At each end of a remote's three-cell battery chain, this part connects one LR03 cell to a soldered lead. One of the pair touches the cell's plus pip directly. The other carries a coil spring, 4.0 mm outside with 0.35 mm wire, soldered on and centred on the cell. The spring pushes with 2.7 N, and the current is about 25 mA.

It stands in a slot in the bay's end wall, 9.45 mm wide at the bottom, 0.4 mm thick and 10.8 mm deep. Toward the cell the slot is open over its whole depth, 7.6 mm wide at the bottom, and its two lips hold the plate by its side edges. Measured from the bottom of the slot, the cell's axis is at 5.3 mm. The bay's floor there is 1.2 mm thick, with a 2.8 mm wide passage to the remote's inside, where the lead is soldered.

It is pushed in by hand and must not come out when cells are changed. Both ends use the same part: 400,000 a year.

A separate spring does the springing, so the contact can be a plain plate: 0.2 mm DC01 strip, stamped and nickel-plated so that it solders well and doesn't rust.

It is 9.2 mm wide and 9.4 mm high, which fits the slot with a little play. The lower corners are cut off to lead it in.

One raised boss at 5.3 mm lets the same part serve both ends. It is 0.6 mm high, 3.2 mm across at its foot and 2.0 mm at its top. The plus pip bears on the top; at the other end the spring, 3.3 mm inside, fits round the foot and is centred for soldering.

A 2 mm tag passes through the floor and is folded over by 1.2 mm on the far side. The fold keeps the plate in its slot and gives the lead its solder point.

The part in build123d (millimetres):

```python
"""End contact."""

from build123d import *

def both_sides(half):
    """An outline from its half at positive first coordinates."""
    return [*half, *[(-a, b) for a, b in reversed(half)]]


def outline(points, radius=0):
    anticlockwise = sum(a[0] * b[1] - b[0] * a[1] for a, b in zip(points, [*points[1:], points[0]])) > 0
    with BuildSketch() as sketch:
        Polygon(*(points if anticlockwise else points[::-1]), align=None)
        if radius:
            fillet(sketch.vertices(), radius)
    return sketch.sketch


def turned(profile):
    """A solid of revolution about z, from (radius, z) corners."""
    with BuildPart() as solid:
        revolve(Plane.XZ * outline(profile), Axis.Z)
    return solid.part


def brick(x0, x1, y0, y1, z0, z1):
    return Solid.make_box(x1 - x0, y1 - y0, z1 - z0, Plane((x0, y0, z0)))


BAY_FLOOR = -6.2
BAY_WALL = 1.2
AAA_Z = -11.5
CONTACT_T, CONTACT_W, CONTACT_H, BOSS_D, BOSS_H, TAG_W, TAG_FOLD = 0.2, 9.6, 9.4, 2, 0.6, 2, 1.2
END_CONTACT = (CONTACT_W, (0,))


def contact_outline(width, tag):
    """A contact in the flat: it stands on y = 0, and its tag points to -y."""
    half = width / 2 - 0.22
    return both_sides([(half, CONTACT_H), (half, 0.6), (half - 0.6, 0), (TAG_W / 2, 0), (TAG_W / 2, -tag)])


def contact(width, cells, folded=True):
    """A plate with a boss for each cell: the plus pip bears on it, or a spring stands round it. The tag is folded over the bay's wall."""
    through = BAY_WALL + CONTACT_T
    with BuildPart() as plate:
        extrude(outline(contact_outline(width, through + TAG_FOLD * (not folded))), CONTACT_T)
        if folded:
            add(brick(-TAG_W / 2, TAG_W / 2, -through, -BAY_WALL, -TAG_FOLD, 0))
        for x in cells:
            boss = Pos(x, BAY_FLOOR - AAA_Z) * turned([(0, 0), (BOSS_D / 2 + BOSS_H, 0), (BOSS_D / 2, BOSS_H), (0, BOSS_H)])
            add(Pos(0, 0, CONTACT_T) * boss)
            add(boss, mode=Mode.SUBTRACT)
    return plate.part


result = contact(*END_CONTACT)
```
